This shaft takes torque from a side pulley and passes it to the main belt pulley of a linear slide. Distances run along it from the main belt's centre. The near bearing, 17 mm bore, fills −35 to −23 mm; the far one, 20 mm bore, fills 27 to 39 mm. The main pulley fills −13.5 to 13.5 mm and the side pulley 71 to 98 mm; both are gripped on smooth 20 mm seats by clamping bushes. Two loose sleeves, each 16 mm long, fill the 39 to 71 mm between the far bearing and the side pulley. The main pulley already hangs in its housing when the shaft is pushed in from the far side with the far bearing on it. The main belt pulls with up to 2.65 kN, the side belt with 1.0 kN the opposite way, and the torque reverses at 32 N m and up to 600 rpm. Make 500 a year.

Bending decides the diameter. The side belt's pull outside the far bearing and the main belt's pull between the bearings together put 2.25 kN on the near bearing. At the main pulley that is 2,250 N × 29 mm = 65 N m, or 83 MPa in a 20 mm section. C45 carries that in rotation, so no alloy steel is needed.

With clamping bushes there are no keyways to weaken it. One collar, 26 mm across, from 13.5 to 27 mm, stops the main pulley on one face and the far bearing on the other. Everything on the near side of it is 20 mm or less, so the shaft passes through the waiting pulley. The step down to 17 mm locates the near bearing.

Both faces of the collar and the 17 mm step meet the shaft in a 0.4 mm radius, because a turning shaft cracks at sharp inner corners. Beside the main pulley the collar's corner carries 60 N m, or 76 MPa before the notch is counted. With the radius the notch about doubles the stress, to some 170 MPa with the torque counted; normalised C45 of this size bears about 210 MPa in rotation. The radius clears the bearings' 0.6 mm corners and the 0.5 mm lead-in of the pulley's bore.

It is turned from bar. The journals are ground slightly over size for a press fit and the pulley seats slightly under, all in one holding between centres. Each end has a centre hole for this, 2 mm with a 60° mouth, since a chuck would cover one side of the collar. Both ends have 1 mm chamfers.

The part in build123d (millimetres):

```python
"""Drive shaft."""

from build123d import *

PULLEY_W = 27
SHAFT_D, COLLAR_D, NOSE_D = 20, 26, 17
JOURNAL_R = (SHAFT_D + 0.008) / 2
NOSE_R = (NOSE_D + 0.006) / 2
SEAT_R = (SHAFT_D - 0.01) / 2
SLEEVE_L = 16
BEARING_W = 12
NEAR_BEARING_Y, FAR_BEARING_Y = -35, 27
SIDE_BELT_Y = FAR_BEARING_Y + BEARING_W + 2 * SLEEVE_L + PULLEY_W / 2
SHAFT_END_Y = SIDE_BELT_Y + PULLEY_W / 2


def turned(points):
    """Revolves an outline of (radius, z) about Z."""
    with BuildSketch(Plane.XZ) as outline:
        Polygon(*points, align=None)
    revolve(outline.sketch, Axis.Z)


SHAFT_STEPS = [(NOSE_R, NEAR_BEARING_Y, NEAR_BEARING_Y + BEARING_W), (SEAT_R, NEAR_BEARING_Y + BEARING_W, PULLEY_W / 2), (COLLAR_D / 2, PULLEY_W / 2, FAR_BEARING_Y),
               (JOURNAL_R, FAR_BEARING_Y, FAR_BEARING_Y + BEARING_W), (SEAT_R, FAR_BEARING_Y + BEARING_W, SHAFT_END_Y)]  # radius, from, to
SHAFT_CHAMFER = 1
CORNER_R = 0.4  # clears the bearings' corners and the lead-in of the pulley's bore
CENTRE_D, CENTRE_MOUTH_D, CENTRE_DEEP = 2, 4.25, 4  # centre holes for grinding

with BuildPart() as shaft:
    turned([(0, NEAR_BEARING_Y), *((r, z) for r, *span in SHAFT_STEPS for z in span), (0, SHAFT_END_Y)])
    levels = shaft.edges().filter_by(GeomType.CIRCLE).group_by(Axis.Z)
    fillet([levels[k].sort_by(SortBy.RADIUS)[0] for k in (1, 2, 3)], CORNER_R)  # at the 17 mm step and both faces of the collar
    ends = shaft.edges().filter_by(GeomType.CIRCLE).sort_by(Axis.Z)
    chamfer([ends[0], ends[-1]], SHAFT_CHAMFER)
    with Locations(*[Location(Plane((0, 0, z), z_dir=(0, 0, s))) for s, z in ((-1, NEAR_BEARING_Y), (1, SHAFT_END_Y))]):
        CounterSinkHole(CENTRE_D / 2, CENTRE_MOUTH_D / 2, CENTRE_DEEP, counter_sink_angle=60)

result = shaft.part
```
